- Bearing for the idler side of a finger joint in a robotic hand.
- Distances run outward along the joint axis from the joint's middle.
- Housing: an aluminium wall from 5.65 to 6.5, with a 9 mm H7 hole. A coiled cable turns directly inside the wall, so nothing may stand in past 5.65.
- Shaft: a hollow stainless pivot, 7.93 across, which comes in from outside and ends at 5.7 with a 0.2 chamfer.
- The moving cheek that carries the pivot has its face at 7.0, and may be pushed inward against the joint.
- Motion: 180 degrees of swing, up to 450 degrees a second, with a trace of grease.
- Load: about 190 N radially for 3 s, when a neighbouring joint stalls at 2 N m sideways. Normal loads are a fifth of that.
- 2,000 a year.

There is 0.5 mm between housing and cheek, too little for a rolling bearing, so this is a plain bush turned from phosphor bronze. It runs well on stainless steel at this speed: 4 mm × 7.85 rad/s = 31 mm/s.

The body is 9.04 mm across, a 0.04 press in the 9 mm hole, and ends flush with the wall's inner face. A 0.2 chamfer starts it. The bore is turned to 8, which is 0.07 over the pivot. The press closes so thin a ring by about 0.03, and leaves the pivot about 0.04 of play.

A flange 9.8 across and 0.35 thick lies outside the wall. It stops the bush at the right depth and lengthens the bore from 0.85 to 1.2 mm. It also stands 0.15 short of the cheek, so a cheek that is pushed in rubs on bronze and not on the aluminium wall.

With the pivot's chamfer taken off, 0.95 mm carries load: 190 / (8 × 0.95) = 25 MPa for a few seconds, and about 5 MPa in normal use.

CAD program (build123d, mm):

```python
"""Pivot bush. z is the joint axis, with 0 at the joint's middle; outward is -z."""

from build123d import *

NOSE = 13
FLANK = NOSE / 2
LID_FLOOR = -5.65
BUSH_D, BUSH_FLANGE, BUSH_Z = 9, 9.8, -6.85  # bearing of the idler pivot; its flange takes the idler cheek's thrust
PRESS = 0.04  # interference of the bush in the housing's hole
LEAD_IN = 0.2
PIVOT_D = 8
UP = (Align.CENTER, Align.CENTER, Align.MIN)


def rod(d, z0, z1, at=(0, 0), mode=Mode.ADD):
    with Locations((*at, min(z0, z1))):
        Cylinder(d / 2, abs(z1 - z0), align=UP, mode=mode)


def rim(part, z):
    """The edges of the outer outlines of the flat faces at height z."""
    return ShapeList(e for f in part.faces().filter_by(Plane.XY) if abs(f.center().Z - z) < 1e-6 for e in f.outer_wire().edges())


with BuildPart() as bush:
    rod(BUSH_D + PRESS, -FLANK, LID_FLOOR)
    chamfer(rim(bush, LID_FLOOR), LEAD_IN)
    rod(BUSH_FLANGE, BUSH_Z, -FLANK)
    rod(PIVOT_D, BUSH_Z, LID_FLOOR, mode=Mode.SUBTRACT)

result = bush.part
```
